Behind the lower back of a patrol robot lie fuses, a circuit board and plugs that our technicians reach a few times a year. The opening in the plastic body is 140 x 220 mm with 10 mm corner radii. Round it is a flat, recessed seat of about 180 x 260 mm. M4 inserts are set in the seat, measured from the opening's centre: ±78 mm across, at heights of 0 and ±112 mm.

Please design the cover. It has to keep hands out and shed drips, come off with one hand tool and survive being dropped on concrete. Nothing is mounted on it, and it takes no load but a knee or a trolley bumping into it. Quantity: 40 a year.

Nothing is mounted here, so a flat plate is enough. It is laser-cut from 2 mm aluminium 5052 and powder coated. Aluminium may dent when it is dropped, but it does not crack as a thin plastic cover could.

The outline is 172 x 252 mm. It overlaps the opening by 16 mm on every side and leaves about 4 mm to the edge of the seat, so the end of the screws' key can lift it out once they are gone. The corners have the opening's 10 mm radius.

Six 4.5 mm holes match the inserts, with half a millimetre of play for the scatter of a formed body. The middle pair halves the free length of the long edges, which keeps them down on the seat when something bumps the cover.

CAD program (CadQuery, mm):

```python
"""Hatch cover."""

import cadquery as cq

CLEAR = {2: 2.4, 2.5: 2.9, 3: 3.4, 4: 4.5, 5: 5.5, 6: 6.6, 8: 9}  # clearance holes
PANEL_W = 172
PANEL_H = 252
PANEL_T = 2
HATCH_R = 10
PANEL_SCREWS = [(x, z) for x in (-78, 78) for z in (-112, 0, 112)]

cover = (
    cq.Workplane("XY")
    .box(PANEL_W, PANEL_H, PANEL_T, centered=(True, True, False))
    .edges("|Z")
    .fillet(HATCH_R)
    .cut(
        cq.Workplane("XY")
        .pushPoints(PANEL_SCREWS)
        .circle(CLEAR[4] / 2)
        .extrude(PANEL_T)
    )
)

result = cover
```
